We need 4,000 rotor arms a year, four to a craft, all of one shape; two are fitted upside down. Measure from the inner root screw, outward along the arm.

Two plates clamp the root from above and below, with M3 screws at 0 and 18.5 mm. The arm must draw outward with the inner screw still in place. A pack strap crosses inboard: its edge passes 7.25 mm from the inner screw, at 37 degrees to the arm.

The motor's axis is at 93.6 mm. It thrusts 10 N upward and has four M3 holes on a 16 mm circle, at 45 degrees to the arm; some motors also use 19 mm. Its bell is 27.6 mm across and should not be the first thing to hit a gate. A 3.8 mm screw head on its shaft turns 1.4 mm below the mounting face. Three 1.8 mm leads must pass from the top to the underside, on the flank side. Crashes are frequent.

The worst section is at the outer root screw, 75.1 mm from the thrust: 751 N mm. A bar 12 x 4 mm, less a 3.2 mm hole, has 23.5 mm³, so 32 MPa. In 7075-T6 it yields at about 155 N, which leaves something for crashes.

The root is a fork with a 3.2 mm slot, so it slides off the inner screw; its outer corners are rounded by 3.7 mm to clear the strap. A window between the two screws saves weight where the plates support the arm.

At the motor, four short slots take both bolt circles, and an 8.5 mm hole clears the turning screw. The tip reaches 5.8 mm beyond the bell as a bumper. The leads drop through a 10 x 2.4 mm slot, set in a bulge at the edge so that 10.6 mm of arm stays whole beside it.

It is routed from 4 mm sheet, chamfered on both faces because either may lie uppermost, and anodised.

CAD program (build123d, mm):

```python
"""Arm."""

from build123d import *

ARM_T = 4
M3_CLEAR = 3.2
ARM_L = 93.6
ARM_W = 12
ARM_EDGE = 0.4
ROOT_PITCH = 18.5
ARM_FORK = [(-5, ARM_W / 2, 3.7), (-5, M3_CLEAR / 2, 0.6), (M3_CLEAR / 2, M3_CLEAR / 2, 1.5)]
ARM_HEAD = [(-17.5, ARM_W / 2, 14), (-7.2, 12.9, 1.5), (-4.2, 10.7, 1.5), (4.2, 10.7, 1.5), (7.2, 12.9, 1.5),
            (14.5, 8.4, 1.5), (14.6, 4.7, 1.5), (19.6, 1.9, 1.2)]
WIRE_BUMP = [(-34.8, -ARM_W / 2, 1.5), (-32.6, -8.4, 1.5), (-22.4, -8.4, 1.5), (-19.2, -6.7, 3), (-14.5, -8, 8)]
WIRE_SLOT_U, WIRE_SLOT_V, WIRE_SLOT_L, WIRE_SLOT_W = -26.6, -5.8, 10, 2.4
TIP_WINDOW = [(10.2, -5.4, 1), (18, 0, 1), (10.2, 5.4, 1)]
MOUNT_R, MOUNT_R_WIDE = 8, 9.5  # 16 x 16 and 16 x 19 motor patterns
SHAFT_RELIEF_D = 8.5
ROOT_WINDOW_U, ROOT_WINDOW_L, ROOT_WINDOW_W = 9, 10.5, 5.5  # lightens the root between its screws


def outline(corners):
    """A face within straight sides and rounded corners."""
    with BuildSketch() as sketch:
        with BuildLine():
            FilletPolyline([c[:2] for c in corners], radius=[c[2] for c in corners], close=True)
        make_face()
    return sketch.sketch


def both_ends(half):
    return half + [(x, -y, r) for x, y, r in reversed(half)]


def arm_outline():
    head = WIRE_BUMP + both_ends(ARM_HEAD)[::-1][1:]
    return outline(both_ends(ARM_FORK) + [(ARM_L + u, v, r) for u, v, r in head])


def wire_slot():
    with BuildSketch() as slot, Locations((ARM_L + WIRE_SLOT_U, WIRE_SLOT_V)):
        SlotOverall(WIRE_SLOT_L, WIRE_SLOT_W)
    return slot.sketch


with BuildPart() as arm:
    with BuildSketch():
        add(arm_outline())
        add(wire_slot(), mode=Mode.SUBTRACT)
    extrude(amount=ARM_T / 2, both=True)
    chamfer(arm.edges().filter_by(Plane.XY), ARM_EDGE)
    with BuildSketch():
        with Locations((ROOT_PITCH, 0)):
            Circle(M3_CLEAR / 2)
        with Locations((ROOT_WINDOW_U, 0)):
            SlotOverall(ROOT_WINDOW_L, ROOT_WINDOW_W)
        with Locations((ARM_L, 0)):
            Circle(SHAFT_RELIEF_D / 2)
            add(outline(TIP_WINDOW))
            with PolarLocations((MOUNT_R + MOUNT_R_WIDE) / 2, 4, 45):
                SlotCenterToCenter(MOUNT_R_WIDE - MOUNT_R, M3_CLEAR)
    extrude(amount=ARM_T, both=True, mode=Mode.SUBTRACT)

result = arm.part
```
